Handle for turning a hot baking mould with a bare hand, all day.

Datum: the end face of the mould's boss; distances run outward along the handle.

1. It is carried by a bought M10 × 120 hexagon bolt, whose thread goes 15 mm into the boss. A nut 5 mm thick and 16 mm across flats locks it against the boss, and a spanner must reach that nut.
2. The boss may reach 300 °C.
3. A second handle runs parallel, its axis 40 mm away. The two must not touch.
4. Load: 150 N across the handle at its middle. It must not turn on the bolt or pull off.
5. Length available: 150 mm from the boss.
6. Batter, grease and wet cloths.
7. 6,000 a year.

Heat arrives along the bolt, so the grip is kept off its hottest part. It starts 8 mm from the boss, which leaves 3 mm of air beyond the lock nut. For its first 30 mm the grip is hollow, with a bore of about 16 mm round the 10 mm bolt.

The material is mineral-filled phenolic, a thermoset that bears about 220 °C and does not soften. It is compression-moulded round the bolt. The hexagon head lies buried in it, 97 mm from the grip's root, so the grip can neither turn nor pull off.

It is 123 mm long, enough for a whole hand. It grows from 26 mm at the root to 31 mm at the end, which stops a greasy hand from slipping off. Two such grips on axes 40 mm apart keep 9 mm between them. The root has a bevel 2.5 mm deep, which leaves 2.5 mm of wall round the hollow at the end face and about 5 mm beyond the bevel.

CAD program (CadQuery, mm):

```python
"""Grip. Tapered phenolic grip with a bevelled nose, moulded over its stem.

z = 0 is the grip's root, 8 mm out from the boss's end face; z runs outward.
"""

import cadquery as cq

GRIP_L = 123
GRIP_D = 31
GRIP_ROOT = 26
GRIP_NOSE = 2.5
GRIP_GAP = 8
GRIP_SLEEVE = (16, 30)  # air round the stem keeps the root of the grip cool
STEM_D = 10
STEM_L = 120
STEM_IN = 15


def turned(*points):
    """A solid of revolution about z from its (radius, z) corners."""
    return cq.Workplane("XZ").polyline(points).close().revolve(360, (0, 0, 0), (0, 1, 0))


STEM_HEAD = STEM_L - STEM_IN - GRIP_GAP


def make_stem():
    """Hexagon bolt; its head lies in the grip, which so can't turn on it."""
    head = (
        cq.Workplane("XY")
        .polygon(6, 16, circumscribed=True)
        .extrude(6.4)
        .rotate((0, 0, 0), (0, 0, 1), 30)
    )
    shank = cq.Workplane("XY").circle(STEM_D / 2).extrude(-STEM_L)
    return head.union(shank)


root, end, (bore, deep) = GRIP_ROOT / 2, GRIP_D / 2, GRIP_SLEEVE
grip = turned(
    (bore / 2, 0),
    (root - GRIP_NOSE, 0),
    (root, 2 * GRIP_NOSE),
    (end, GRIP_L - 2),
    (end - 1.5, GRIP_L),
    (0, GRIP_L),
    (0, deep),
    (bore / 2 - 0.6, deep),
).cut(make_stem().translate((0, 0, STEM_HEAD)))

result = grip
```
